- Turns the horn of a micro servo: 0.294 N m at stall, with 29 N of side pull. Datum: its axis, wheel underside at z = 0.
- Horn: 15-tooth 4 mm spline with an M2 screw. The case's top is at z = 5.5 with a Ø4.3 opening; the spline stands 2.8 above it.
- Bearings: bore 4 from z = 3.0 to 5.0, bore 1.5 from z = -5.6 to -3.6. Both must slide off for service.
- A brass shim, bore 4.05, outside 4.8, lies on the wheel under the upper bearing, from z = 2.8 to 2.95.
- Driving pinion: 10 teeth, module 0.25, 25°, shift +0.5, axis 4.35 away, z = -0.25 to 2.8.
- A loose gear with a 1.5 bore runs on the shaft below the wheel.
- A potentiometer's D-shaped hub grips the shaft from z = -8.1 to -5.9, flat 0.5 from the axis.
- 10,000 a year.

Horn, wheel and potentiometer must turn as one, so spline, wheel and shaft are a single piece with no joint between the bearings. It is moulded from stainless 420 powder, tapped and hardened. The journals and the flat are then ground.

The journals are 3.99 and 1.49, 0.01 under their bearings, so the gear draws out by hand. The thin one also carries the loose gear.

The centre distance asks for 25 teeth, shifted by -0.51. They are 2.8 wide, for 0.294 / 0.003125 = 94 N at the pitch circle. The teeth are thinned for backlash and get deep round roots. The wheel is cored 2 mm deep from below.

The spline is 3.96 over its tips and 3.35 at its roots. With the M2 thread inside, 0.294 N m twists that section to about 46 MPa. A chamfered tip starts the horn.

CAD program (CadQuery, mm):

```python
"""Output gear. Shaft, wheel, journal and spline in one piece, so that nothing is joined between the two bearings.
The shaft carries the loose gear and turns the potentiometer. Origin: the wheel's underside."""

import math
import cadquery as cq

BOTTOM_H, MIDDLE_H, TOP_H = 5.3, 8.1, 4.4
TOWER_H = 4.7
ROOF = 0.5
LEAD_IN, BREAK = 0.3, 0.1
FINE_LEAD_IN = 0.15                           # on both halves of a fit whose walls or pins have no room for more
DECK_T = 2.3


class Mesh:
    def __init__(self, module, pinion, wheel, pressure_angle, pinion_addendum, pinion_dedendum, pinion_shift, wheel_shift, wheel_thinning, wheel_root_arc, face):
        self.module, self.pressure_angle, self.face = module, pressure_angle, face
        self.pinion, self.pinion_shift = pinion, pinion_shift
        self.pinion_addendum, self.pinion_dedendum = pinion_addendum, pinion_dedendum
        self.wheel, self.wheel_shift = wheel, wheel_shift
        self.wheel_thinning, self.wheel_root_arc = wheel_thinning, wheel_root_arc


MESHES = [                                    # from the motor to the output, 340 to 1; backlash 0.02, and 0.045 in the last two
    Mesh(0.15, 10, 34, 20, 0.85, 1.25, 0.60, -0.60, 0.07, 0.3, 0.5),
    Mesh(0.15, 11, 43, 20, 0.95, 1.25, 0.50, -0.50, 0.07, 0.3, 0.5),
    Mesh(0.15, 12, 46, 20, 0.92, 1.25, 0.60, -0.60, 0.07, 0.3, 0.9),
    Mesh(0.20, 12, 32, 25, 0.85, 1.35, 0.60, -0.80, 0.20, 0.6, 1.5),
    Mesh(0.25, 10, 25, 25, 0.85, 1.35, 0.50, -0.51, 0.20, 0.6, 2.8),
]
WHEEL_DEDENDUM = 1.25
RIM = 2.7
RECESS_HUB_D = 2.4
CLOSE_FIT = 0.01                              # pins and journals are ground this much under their bores, as gauged on each hardened lot
END_PLAY = 0.1
SHIM = (4.05, 4.8, 0.15)
UPPER_BEARING, LOWER_BEARING = (4, 7, 2), (1.5, 5, 2)  # MR74 and 691X, both open
SPLINE_TEETH, SPLINE_D, SPLINE_ROOT_D, SPLINE_LAND = 15, 3.96, 3.35, 0.12  # 15-tooth 4 mm servo spline
SPLINE_H, SPLINE_CHAMFER = 2.8, 0.25
HORN_THREAD, HORN_SINK = 2, 2.4               # M2 for the horn screw
HORN_TAP_DEPTH, HORN_DRILL, HORN_DRILL_DEPTH = 3.4, 1.6, 4.2
SHAFT_D, FLAT_AT = LOWER_BEARING[0] - CLOSE_FIT, 0.5  # the output's own shaft, and its flat for the potentiometer
OUTPUT_RECESS = 2
POT_H = 2.2
MIDDLE_Z = BOTTOM_H
TOP_Z = MIDDLE_Z + MIDDLE_H
TOWER_Z = TOP_Z + TOP_H + TOWER_H
DECK_Z = TOP_Z
UPPER_BEARING_Z = TOWER_Z - ROOF - UPPER_BEARING[2]
SHIM_Z = UPPER_BEARING_Z - END_PLAY / 2 - SHIM[2]
OUTPUT_Z = SHIM_Z - MESHES[4].face
POT_Z = DECK_Z - DECK_T                       # the face that bears on the deck
SHAFT_L = OUTPUT_Z - POT_Z + POT_H
FLAT_L = POT_H + BREAK
JOURNAL_TOP = UPPER_BEARING_Z + UPPER_BEARING[2] - OUTPUT_Z
OUTPUT_H = TOWER_Z + SPLINE_H - OUTPUT_Z


def polar(radius, angle):
    return radius * math.cos(angle), radius * math.sin(angle)


def involute_teeth(mesh, count, shift, addendum, dedendum, thinning, root_arc, first):
    """Spur teeth with round roots; first is the angle of one tooth."""
    module, angle = mesh.module, math.radians(mesh.pressure_angle)
    pitch_r = module * count / 2
    base_r = pitch_r * math.cos(angle)
    tip_r, root_r = pitch_r + module * (addendum + shift), pitch_r - module * (dedendum - shift)
    foot_r = root_r + root_arc * module
    start_r = max(base_r, foot_r)
    middle_r = (start_r + tip_r) / 2
    thickness = module * (math.pi / 2 + 2 * shift * math.tan(angle) - thinning)

    def half(r):
        roll = math.acos(base_r / r)
        return thickness / (2 * pitch_r) + math.tan(angle) - angle - math.tan(roll) + roll

    outline = cq.Workplane("XY").moveTo(*polar(foot_r, first - half(start_r)))
    for k in range(count):
        at, pitch = first + 2 * math.pi * k / count, 2 * math.pi / count
        if start_r > foot_r:
            outline = outline.lineTo(*polar(start_r, at - half(start_r)))
        outline = (
            outline
            .threePointArc(polar(middle_r, at - half(middle_r)), polar(tip_r, at - half(tip_r)))
            .threePointArc(polar(tip_r, at), polar(tip_r, at + half(tip_r)))
            .threePointArc(polar(middle_r, at + half(middle_r)), polar(start_r, at + half(start_r)))
        )
        if start_r > foot_r:
            outline = outline.lineTo(*polar(foot_r, at + half(start_r)))
        outline = outline.threePointArc(polar(root_r, at + pitch / 2), polar(foot_r, at + pitch - half(start_r)))
    return outline.close()


def wheel_teeth(mesh):
    """A gap points along -x."""
    return involute_teeth(mesh, mesh.wheel, mesh.wheel_shift, 1, WHEEL_DEDENDUM, mesh.wheel_thinning, mesh.wheel_root_arc, math.pi + math.pi / mesh.wheel)


def wheel_recess(mesh):
    """The ring between a wheel's hub and its rim."""
    return (
        cq.Workplane("XY")
        .circle(mesh.module * (mesh.wheel / 2 - WHEEL_DEDENDUM + mesh.wheel_shift - RIM))
        .circle(RECESS_HUB_D / 2)
    )


def spline_teeth():
    """V teeth; a groove lies on +x."""
    pitch, land = 2 * math.pi / SPLINE_TEETH, SPLINE_LAND / SPLINE_D
    corners = [(SPLINE_ROOT_D, 0), (SPLINE_D, pitch / 2 - land), (SPLINE_D, pitch / 2 + land)]
    points = [polar(d / 2, k * pitch + angle) for k in range(SPLINE_TEETH) for d, angle in corners]
    return cq.Workplane("XY").polyline(points).close()


tapped = True
stock = 0

wheel, spline = wheel_teeth(MESHES[4]), spline_teeth()
tip_r = SPLINE_D / 2

shaft = cq.Workplane("XY").circle(SHAFT_D / 2 + stock).extrude(-SHAFT_L)
flat = (
    cq.Workplane("XY")
    .box(SHAFT_D, 2 * SHAFT_D, FLAT_L, centered=(False, True, False))
    .translate((FLAT_AT + stock, 0, -SHAFT_L))
)
spline_chamfer = (
    cq.Workplane("XZ")
    .polyline([
        (tip_r - SPLINE_CHAMFER, OUTPUT_H),
        (tip_r + SPLINE_CHAMFER, OUTPUT_H - 2 * SPLINE_CHAMFER),
        (tip_r + SPLINE_CHAMFER, OUTPUT_H),
    ])
    .close()
    .revolve(360, (0, 0), (0, 1))
)

part = (
    cq.Workplane("XY")
    .circle((UPPER_BEARING[0] - CLOSE_FIT) / 2 + stock)
    .extrude(JOURNAL_TOP)
    .edges(">Z")
    .chamfer(FINE_LEAD_IN + stock)
    .union(shaft)
)
part = (
    part.edges("%CIRCLE")
    .edges(">>Z[1]")
    .edges(cq.selectors.RadiusNthSelector(0))
    .fillet(FINE_LEAD_IN)
)
part = (
    part.edges("<Z")
    .chamfer(LEAD_IN + stock)
    .cut(flat)
    .union(wheel.extrude(MESHES[4].face))
    .union(spline.extrude(OUTPUT_H))
    .cut(spline_chamfer)
    .cut(wheel_recess(MESHES[4]).extrude(OUTPUT_RECESS))
)
if tapped:
    part = (
        part.faces(">Z")
        .workplane(origin=(0, 0, OUTPUT_H))
        .cskHole(HORN_THREAD, HORN_SINK, 90, depth=HORN_TAP_DEPTH)
        .faces(">Z")
        .workplane(origin=(0, 0, OUTPUT_H))
        .hole(HORN_DRILL, HORN_DRILL_DEPTH)
    )

result = part
```
